Conveyor legs stand on screw-in levelling feet. This part closes a leg's lower end and takes the foot.

- The leg is 50 x 50 x 1.5 mm square tube, 304 stainless, with 3 mm outside corner radii.
- The foot has an M12 stem on the leg's axis, locked from below by a thin nut 18 mm across flats. Once levelled, the stem rises up to about 40 mm into the leg.
- Load: taken as 500 N down through the stem.
- Floors are washed, so no ledge may stand out round the leg and the end must be shut.
- Six go into each machine, 360 a year.

The stem has to pass right through and still find enough thread, so the thickness comes first. A 9.53 mm plate gives an M12 thread 9.53 / 1.75 = 5.4 turns, ample for 500 N, and leaves a flat underside for the lock nut.

The outline is the leg's own: 50 mm square with 3 mm corners. Welded under the tube's end, it closes it and leaves no ledge for dirt. Setting the plate inside the tube would need a closer fit to the bore and gain nothing.

It is cut from 304 plate on the laser; then the central hole is drilled and tapped. The grade matches the leg for welding and for wet floors.

CAD program (build123d, mm):

```python
"""Leg plug."""

from functools import cache
from build123d import *

BLOCK = 9.53
LEG = 50


def pierced(shape, *patterns):
    """A sketch less round holes: each pattern is (diameter, points)."""
    with BuildSketch() as sketch:
        add(shape)
        for d, spots in patterns:
            with Locations(*[tuple(spot)[:2] for spot in spots]):
                Circle(d / 2, mode=Mode.SUBTRACT)
    return sketch.sketch


def flat(shape, gauge, *patterns):
    with BuildPart() as plate:
        extrude(pierced(shape, *patterns), gauge)
    return plate.part


@cache
def make_leg_plug():
    return flat(RectangleRounded(LEG, LEG, 3), BLOCK, (12, [(0, 0)]))


result = make_leg_plug()
```
